- Links a strap ring to the side of a plastic foot shell, one on each side of the ankle.
- Datum: one M4 screw into the shell, on which the tab may swing.
- The ring's bar is 3 mm wire, 42 mm long, with its centre line 22 mm from the screw. The ring must turn freely.
- The ring's wire is closed but not welded; the joint in the middle of the bar must stay covered.
- Pull: 130 N, from the strap.
- It lies near bare skin, and is wiped clean.
- 800 a year.

Polypropylene takes a tight hot fold and has no hard edge against the skin. I cut the tab from 1.5 mm sheet and fold it round a mandrel.

It goes round the bar and back on itself, and the screw passes through both leaves. The pull can't open the fold, because the screw closes the loop. Beside the 4.2 mm holes each leaf is 17 mm wide, so 130 N over 2 x 13 x 1.5 mm² is 3.3 MPa.

The fold's inside radius is 1.6 mm, 0.1 mm more than the wire's, so the ring turns. From there the outer leaf slopes down at 35° and then lies on the inner one, 3.1 mm thick in all. At the bar the tab is 41 mm wide, which covers the wire's joint. Toward the screw it tapers to a rounded end.

The model, in FreeCAD:

```python
"""Strap tab."""

import math
import FreeCAD as App
import Part
from FreeCAD import Vector

TAB_T = 1.5
TAB_W = 41
TAB_L = 22
TAB_FOLD, TAB_TURN, TAB_GAP = 35, 3, 0.1  # the slope and the radius by which its outer leaf comes down on the inner
RING_WIRE = 3


def sin(angle):
    return math.sin(math.radians(angle))


def cos(angle):
    return math.cos(math.radians(angle))


def polar(radius, angle):
    return radius * cos(angle), radius * sin(angle)


def arc(centre, radius, start, end):
    """An arc in the YZ plane, its angles measured from +y towards +z."""
    return Part.Arc(*[centre + Vector(0, *polar(radius, a)) for a in (start, (start + end) / 2, end)])


def face(curves):
    """The face within a closed chain of curves."""
    return Part.Face(Part.Wire([c.toShape() for c in curves]))


TAB_CURL = RING_WIRE / 2 + 0.1


def strap_tab():
    """It is folded round the ring and back on itself, and its screw goes through both leaves: 130 N are 3.3 MPa beside the holes."""
    radii = TAB_CURL + TAB_TURN + TAB_T
    slope = (2 * TAB_CURL - TAB_GAP - radii * (1 - cos(TAB_FOLD))) / sin(TAB_FOLD)
    level = TAB_L - radii * sin(TAB_FOLD) - slope * cos(TAB_FOLD)  # from here down the leaves lie on each other
    neck = level - 0.5
    tip, tip_radius = -11, 6

    # Side profile of the folded strip, wider than the tab
    upper = TAB_T + TAB_GAP
    curl = Vector(0, TAB_L, TAB_T + TAB_CURL)
    turn = Vector(0, level, upper + TAB_T + TAB_TURN)
    curl_outside = arc(curl, TAB_CURL + TAB_T, -90, 90 + TAB_FOLD)
    turn_inside = arc(turn, TAB_TURN, TAB_FOLD - 90, -90)
    turn_outside = arc(turn, TAB_TURN + TAB_T, -90, TAB_FOLD - 90)
    curl_inside = arc(curl, TAB_CURL, 90 + TAB_FOLD, -90)
    ends = [Vector(0, tip, z) for z in (0, TAB_T, upper, upper + TAB_T)]
    profile = face([
        Part.LineSegment(ends[0], curl_outside.StartPoint if hasattr(curl_outside, "StartPoint") else Vector(0, TAB_L, 0)),
        curl_outside,
        Part.LineSegment(curl + Vector(0, *polar(TAB_CURL + TAB_T, 90 + TAB_FOLD)), turn + Vector(0, *polar(TAB_TURN, TAB_FOLD - 90))),
        turn_inside,
        Part.LineSegment(Vector(0, level, upper + TAB_T), ends[3]),
        Part.LineSegment(ends[3], ends[2]),
        Part.LineSegment(ends[2], Vector(0, level, upper)),
        turn_outside,
        Part.LineSegment(turn + Vector(0, *polar(TAB_TURN + TAB_T, TAB_FOLD - 90)), curl + Vector(0, *polar(TAB_CURL, 90 + TAB_FOLD))),
        curl_inside,
        Part.LineSegment(Vector(0, TAB_L, TAB_T), ends[1]),
        Part.LineSegment(ends[1], ends[0]),
    ])
    strip = profile.extrude(Vector(TAB_W + 2, 0, 0))
    strip.translate(Vector(-TAB_W / 2 - 1, 0, 0))

    # Outline of both leaves from above, with its rounded tip
    taper = math.degrees(math.atan2(TAB_W / 2, neck - tip))
    middle = tip + tip_radius / sin(taper)
    x, y = polar(tip_radius, -taper)
    right, left = Vector(x, middle + y, 0), Vector(-x, middle + y, 0)
    back = TAB_L + TAB_CURL + TAB_T + 1
    corners = [
        right,
        Vector(TAB_W / 2, neck, 0),
        Vector(TAB_W / 2, back, 0),
        Vector(-TAB_W / 2, back, 0),
        Vector(-TAB_W / 2, neck, 0),
        left,
    ]
    outline = face(
        [Part.LineSegment(a, b) for a, b in zip(corners, corners[1:])]
        + [Part.Arc(left, Vector(0, middle - tip_radius, 0), right)]
    )
    height = 2 * (TAB_CURL + TAB_T)
    leaves = outline.extrude(Vector(0, 0, height + 2))
    leaves.translate(Vector(0, 0, -1))

    hole = Part.makeCylinder(4.2 / 2, height + 2, Vector(0, 0, -1))
    return strip.common(leaves).cut(hole).removeSplitter()


result = strap_tab()
Part.show(result)
```
